A swimmer holds the right arm of an underwater scooter in a wet hand, sometimes gloved, against a pull of 40 N. This part gives that hand its hold on the arm's rear side.

The arm is an oval tube, 42 mm fore and aft and 35.5 mm high measured upright, with 16.5 mm corners. It slopes down outward at 38°. It is split along its centre line into an upper and a lower shell, and each has a recess 1.4 mm deep. Seen from above, the recess is 61 mm long across the scooter, starts 2 mm behind the arm's centre line and runs round the rear to the split, with 7 mm corners. The lower recess is the upper one turned half a turn about a fore-and-aft line through its middle.

Sea water, sun, sunscreen and 0.4 MPa. One piece in each recess makes 60,000 a year.

Since the lower recess is the upper one turned over, a single shape fills both, and one mould serves the whole arm. Splitting the grip at the shells' seam also keeps the seam free, so the shells can be closed first and the rubber bonded on afterwards.

EPDM stands up to sun, ozone and salt water, and solid rubber does not shrink at depth as a foam would. Oil is its weak side: sunscreen left on the grip can swell it and lift its edges. A bonded piece must be soaked in sunscreen before the mould is ordered; if it swells loose, an oil-resistant rubber such as chloroprene must take its place. It is moulded to the arm's curve, so it lies in the recess without spring-back that would peel the glue.

The piece is 1.6 mm thick. With 0.1 mm of glue under it, it stands 0.3 mm proud, enough for the hand to feel rubber and not shell. Its edges stay 0.1 mm inside the recess and 0.15 mm off the seam measured upright, which is 0.12 mm square to it. Half the pull, 20 N over some 2,000 mm², loads the glue with only 0.01 MPa.

CAD program (CadQuery, mm):

```python
"""Right grip. The half that lies in the upper shell; turned over, it is the lower shell's.

x runs outward from the scooter's middle, y aft and z up; the arm's centre line lies at y = 73.
"""

import math
import cadquery as cq

DUCT_R = 54
PLAY = 0.15  # a side, between mouldings
BOND = 0.1
SEAM_Z = 116.5  # between the upper and the lower shell
ARM_ANGLE = 38
ARM_SLOPE = math.tan(math.radians(ARM_ANGLE))
ARM_ROOT = 47
ARM_FOOT = ARM_ROOT + (SEAM_Z - DUCT_R) / ARM_SLOPE  # where the seam reaches the duct's middle
ARM_Y, ARM_WIDE, ARM_HIGH, ARM_CORNER = 73, 42, 35.5, 16.5  # the height is measured upright
ARM_COS = math.cos(math.radians(ARM_ANGLE))
GRIP_X, GRIP_Y, GRIP_DEEP = (57, 118), 75, 1.3


def arm_z(x):
    """Height of the seam between the shells along the arms."""
    return SEAM_Z - (x - ARM_ROOT) * ARM_SLOPE


def arm(x0, x1, wall=0.0):
    """The right arm's oval from x0 to x1, shrunk by wall."""
    rise = wall / ARM_COS
    oval = (
        cq.Sketch()
        .rect(ARM_WIDE - 2 * wall, ARM_HIGH - 2 * rise)
        .vertices()
        .fillet(ARM_CORNER - rise)
    )
    return (
        cq.Workplane("YZ", origin=(x0, ARM_Y, arm_z(x0)))
        .placeSketch(oval, oval.moved(cq.Location(cq.Vector(0, arm_z(x1) - arm_z(x0), x1 - x0))))
        .loft(ruled=True)
    )


def grip_zone(inset=0.0):
    x0, x1, y0, y1 = GRIP_X[0] + inset, GRIP_X[1] - inset, GRIP_Y + inset, 110 - inset
    return (
        cq.Workplane("XY", origin=((x0 + x1) / 2, (y0 + y1) / 2, 30))
        .rect(x1 - x0, y1 - y0)
        .extrude(110)
        .edges("|Z")
        .fillet(7 - inset)
    )


def under_seam(lift=0.0):
    """All of the arm that lies under the seam between the shells."""
    return (
        cq.Workplane("XZ", origin=(0, 130, 0))
        .polyline([(ARM_ROOT, 0), (ARM_FOOT, 0), (ARM_FOOT, DUCT_R + lift), (ARM_ROOT, SEAM_Z + lift)])
        .close()
        .extrude(130)
    )


stations = (GRIP_X[0] - 3, GRIP_X[1] + 3)
result = (
    arm(*stations, wall=-0.3)
    .cut(arm(*stations, wall=GRIP_DEEP))
    .intersect(grip_zone(BOND))
    .cut(under_seam(PLAY))
)
```
